A small camera turns on top of a robot, out in dripping greenhouse air. Design its housing.

It stands on the flange of a vertical spindle; the flange's top and the pan axis are the datum. The flange is 38 mm across, with a 10 mm spigot rising 3 mm and four countersunk holes for M3 × 10 screws on a 19 mm square. The flange is 4 mm thick. The camera's cable comes up through the spindle's 6 mm bore.

The camera is 32 × 32 × 42 mm, with a lens 14 mm across. Its optical axis lies 43 mm above the flange. Its back is 30 mm behind the pan axis and its lens tip 29 mm ahead. It is screwed to a 2 mm plate that closes the housing from behind and must be removable with it. 50 a year.

Water must find no open seam, so I mill the housing from one block of 6061, 60 × 70 × 60 mm, open at the back. It is painted black. The joints at the rear plate and at the flange remain, and bare metal does not seal them. Bed the plate in silicone, which a blade parts when the camera must come out, and run a bead of it round the flange's edge. Put some under the heads of the flange's and the camera's screws too, for their holes lead inside.

The pocket is 44 × 52 mm and 54 mm deep. The camera sits 8 mm above the block's middle, which leaves 18 mm under it for the cable to bend from the spindle. The floor is 9 mm thick. The M3 screws stand 6 mm out of the flange, so all of that engages. A 10 mm hole centres the housing on the spigot and lets the cable in.

The lens passes a 14.5 mm hole in the 6 mm front wall. A recess 22 mm wide and 2 mm deep keeps the edge out of the view and leaves room for sealant.

The pocket's corners have an 11 mm radius. A stout cutter can mill them, and they leave metal for the four M3 threads that hold the rear plate.

The model, in build123d:

```python
"""Turret. The origin is the middle of its open back; z points forward to the lens, and y up.
The flange's top lies at y = -35, and the pan axis at z = 30."""

from build123d import *

TURRET_W = 60
TURRET_H = 70
TURRET_CORNER = 8
LENS_UP = 8
TURRET_L = 60
TURRET_POCKET = (44, 52, 54)
TURRET_SCREWS = (48, 58)
POCKET_CORNER, LENS_HOLE, LENS_RECESS_D, LENS_RECESS, TURRET_TAPS = 11, 14.5, 22, 2, 8
SPINDLE_SPIGOT = 10
SPINDLE_SCREWS = 19
UP = (0, 0, 1)
DOWN = (0, 0, -1)
RIGHT = (1, 0, 0)
FORE = (0, -1, 0)
CUT = Mode.SUBTRACT


def at(x, y, z, way=UP, across=None):
    """A place whose z points that way; its x lies across, or level so that its y points up."""
    return Location(Plane((x, y, z), across or (RIGHT if way in (UP, DOWN) else Vector(UP).cross(Vector(way))), way))


with BuildPart() as turret:
    with BuildSketch():
        RectangleRounded(TURRET_W, TURRET_H, TURRET_CORNER)
    extrude(amount=TURRET_L)
    with BuildSketch():
        RectangleRounded(*TURRET_POCKET[:2], POCKET_CORNER)
    extrude(amount=TURRET_POCKET[2], mode=CUT)
    with Locations((0, LENS_UP, TURRET_L)):
        CounterBoreHole(LENS_HOLE / 2, LENS_RECESS_D / 2, LENS_RECESS, depth=10)
    with Locations(at(0, 0, 0, DOWN)):
        with GridLocations(*TURRET_SCREWS, 2, 2):
            Hole(3 / 2, TURRET_TAPS)  # M3
    with Locations(at(0, -TURRET_H / 2, TURRET_L / 2, FORE)):
        Hole(SPINDLE_SPIGOT / 2, 12)
        with GridLocations(SPINDLE_SCREWS, SPINDLE_SCREWS, 2, 2):
            Hole(3 / 2, 12)  # M3

result = turret.part
```
